The reverse gear of a small vehicle gearbox turns on a fixed pin that stands out from one wall. All positions run inward from the wall's machined outer face. The wall has a 25 mm bore, 29.5 mm deep, which must be left oil-tight. The gear is 18 mm wide with its middle at 44.5 mm; it runs on a 20 × 26 × 17 mm needle cage between two hardened washers of 20 × 28 × 2 mm, and has to be kept on the pin. In reverse its teeth load the pin with up to 9.0 kN across the axis, and in top gear it idles at 2,840 rpm in splashed oil. Outside the wall, a pulley turns 18.5 mm away, and the cast edge of a bearing cover on the same face comes within 14.2 mm of the pin's axis. One per gearbox, 200 a year.

Needles run straight on the pin, so its surface must be as hard as a bearing ring. It is turned from 16MnCr5, case-hardened and ground, which keeps a tough core for the bending.

The raceway is 19.97 mm in diameter and 22.4 mm long. Gear and washers fill 22 mm of it and have 0.4 mm of play. A 12 mm groove beyond takes an E-clip, which holds the inner washer.

Towards the wall the pin steps up to 25.04 mm, a press fit in the 25 mm bore that holds it and shuts in the oil. The step is also the stop for the outer washer. At the step the load acts 11.2 mm away: 9,000 × 11.2 / 782 mm³ = 129 MPa.

A head 27.5 mm wide and 4 mm thick meets the outer face, so that pressing ends at the right depth. It stays well clear of the pulley, but passes the bearing cover by only 0.4 mm, so a cover that is cast too wide there must be filed back before it is fitted.

CAD program (OpenSCAD, mm):

```openscad
// Reverse pin. z runs outward from the middle of the gearbox: the wall's outer face is at z = 149.5, the gear's middle at z = 105.

$fn = 96;

GASKET = 0.5;

START = 88;
EDGE = 0.5;
CLIP_EDGE = 0.3;

PAD_Y = 150;
FACE_Y = PAD_Y - GASKET;
IDLER_WASHER_Y = [93.8, 114.2];
CLIP_Y = 92.5;

END_D = 15.95;
GROOVE_D = 12;
IDLER_D = 19.97;
WALL_D = 25.04;
HEAD_D = 27.5;

GROOVE_Y = CLIP_Y - 0.05;
SHOULDER_Y = IDLER_WASHER_Y[1] + 2;
HEAD_Y = FACE_Y + 4;

// Half section (r, z) of the turned pin.
REVERSE_PIN = [
    [0, START],
    // end, outside the clip
    [END_D / 2 - CLIP_EDGE, START],
    [END_D / 2, START + CLIP_EDGE],
    [END_D / 2, GROOVE_Y - CLIP_EDGE],
    [END_D / 2 - CLIP_EDGE, GROOVE_Y],
    // clip groove
    [GROOVE_D / 2, GROOVE_Y],
    [GROOVE_D / 2, IDLER_WASHER_Y[0]],
    // idler gear seat
    [IDLER_D / 2, IDLER_WASHER_Y[0]],
    [IDLER_D / 2, SHOULDER_Y],
    // seat in the wall
    [WALL_D / 2 - EDGE, SHOULDER_Y],
    [WALL_D / 2, SHOULDER_Y + EDGE],
    [WALL_D / 2, FACE_Y],
    // head
    [HEAD_D / 2 - EDGE, FACE_Y],
    [HEAD_D / 2, FACE_Y + EDGE],
    [HEAD_D / 2, HEAD_Y - EDGE],
    [HEAD_D / 2 - EDGE, HEAD_Y],
    [0, HEAD_Y]
];

module turned(profile) {
    rotate_extrude()
        polygon(profile);
}

turned(REVERSE_PIN);
```
